- Ring piston that pinches the disc pack of a rotary table's tilt brake.
- Datum: its rear face at rest, on the rear piston's stem (72 to 79.9 mm in diameter, chamfered to an end face of 75 to 78.9 mm). Air comes forward inside the stem and must reach the whole rear face.
- It slides in a 152 mm bore on a 70 mm hub, sealed on each by an O-ring of 2 mm cord; bore and hub end at 6.5 mm. Beyond lies a 162 mm housing bore.
- The pack's first plate is at 14.9 mm; its friction track lies between 128 and 139 mm diameter. The stroke is 0.3 mm, plus 0.6 mm as the pack closes.
- Twelve springs, 8 mm wide, reach back to 8.5 mm on a 149 mm circle, at 35, 45 and 55 degrees from each of four M5 screw heads, which reach back to 9.9 mm. Clamped, the springs push back with about 0.9 kN in all.
- Turning M5 heads on a 70 mm circle reach back to 8.55 mm, and the 82 mm ring under them to 13.55 mm.
- Total thrust: 18.5 kN at 7 bar. 300 a year.

The piston has to press on a narrow track and miss everything else in the pack. A ridge from 130 to 138 mm stands 1 mm proud and does all the pinching, at (18,500 - 900) / 1,684 = 10.5 MPa with the springs' push taken off. Its mean radius of 67 mm is then known, and the brake torque depends only on the friction.

It is turned from C45, with the pockets milled. The springs reach out to 157 mm diameter, beyond the 152 mm bore, so the front widens to a 161 mm flange. Pockets down to 8.5 mm hold the springs and also clear the fixed screw heads, by 0.5 mm after the full 0.9 mm of travel.

A dish of 86 mm diameter, with its floor at 6.5 mm, clears the turning heads by 2.05 mm at rest and 1.15 mm when clamped, and the ring under them by 2 mm all round.

The rear part carries an O-ring outside and one inside, in grooves 1.7 mm deep for light squeeze and low drag. Four shallow recesses in the rear face bridge the end of the stem, which would otherwise shut off the air.

The model, in OpenSCAD:

```openscad
// Tilt front piston.

$fn = 96;
eps = 0.01;

HEAD = 8.5;  // head of an M5 screw
SLIDE = 0.1;
GROOVE_W = 2.7;
SLIDING_H = 1.7;
BRAKE_FACE = -27;
FLOOR = -60;
PISTON_T = 6.5;
BARREL_H = 22;
DISC_T = 0.5;
DISC_GAP = 0.15;
STROKE = 0.3;
SPACER_T = DISC_T + 2 * DISC_GAP;
FRONT_PISTON_Z = FLOOR + BARREL_H - PISTON_T;
PLATE_Z = [for (k = [1, 2]) BRAKE_FACE - k * (SPACER_T + DISC_T)];
SPRINGS = 12;
SPRING_D = 8;
SPRING_L = 9;

wheel_pcd = 70;
barrel = 162;
piston = 152;
hub = 70;
plate_start = 45;

PISTON_H = PLATE_Z[1] - STROKE - FRONT_PISTON_Z;
POCKET_FLOOR = BRAKE_FACE - SPRING_L - FRONT_PISTON_Z;

rim = (piston - SLIDE) / 2;
bore = (hub + SLIDE) / 2;
flange = barrel / 2 - 0.5;
dish = wheel_pcd / 2 + 8;
edge = 0.5;  // chamfer

module ring(circle, count, start = 0) {
    for (k = [0 : count - 1])
        rotate([0, 0, start + 360 * k / count])
            translate([circle / 2, 0, 0])
                children();
}

// A hole down from z = 0.
module bored(d, depth) {
    translate([0, 0, -depth])
        cylinder(d = d, h = depth + eps);
}

// An O-ring groove about z: rising on an outside face, falling in a bore.
function groove(r, z, deep, inward = true) =
    let (s = inward ? 1 : -1)
    [
        [r, z - s * GROOVE_W / 2],
        [r - s * deep, z - s * GROOVE_W / 2],
        [r - s * deep, z + s * GROOVE_W / 2],
        [r, z + s * GROOVE_W / 2]
    ];

module body() {
    rotate_extrude($fn = 360)
        polygon(concat(
            [[bore, edge], [bore + edge, 0], [rim - edge, 0], [rim, edge]],
            groove(rim, PISTON_T / 2, SLIDING_H),
            [
                [rim, PISTON_T + 0.5],
                [flange, PISTON_T + 0.5],
                [flange, PISTON_H - 1],
                [barrel / 2 - 12, PISTON_H - 1],
                [barrel / 2 - 12, PISTON_H],
                [barrel / 2 - 16, PISTON_H],
                [barrel / 2 - 16, PISTON_H - 1],
                [dish, PISTON_H - 1],
                [dish, PISTON_T],
                [bore, PISTON_T]
            ],
            groove(bore, PISTON_T / 2, SLIDING_H, inward = false)
        ));
}

// Pockets for the springs and for the heads of the plates' screws, and air ways past the end of the stem.
module piston_holes() {
    top = PISTON_H - 1;
    translate([0, 0, top]) {
        for (angle = [35, 45, 55])
            ring(barrel - 13, SPRINGS / 3, plate_start + angle)
                bored(SPRING_D + 0.5, top - POCKET_FLOOR);
        ring(barrel - 13, 4, plate_start)
            bored(HEAD + 1, top - POCKET_FLOOR);
    }
    rotate([180, 0, 0])
        ring(hub + 9, 4)
            bored(6.5, 0.8);
}

difference() {
    body();
    piston_holes();
}
```
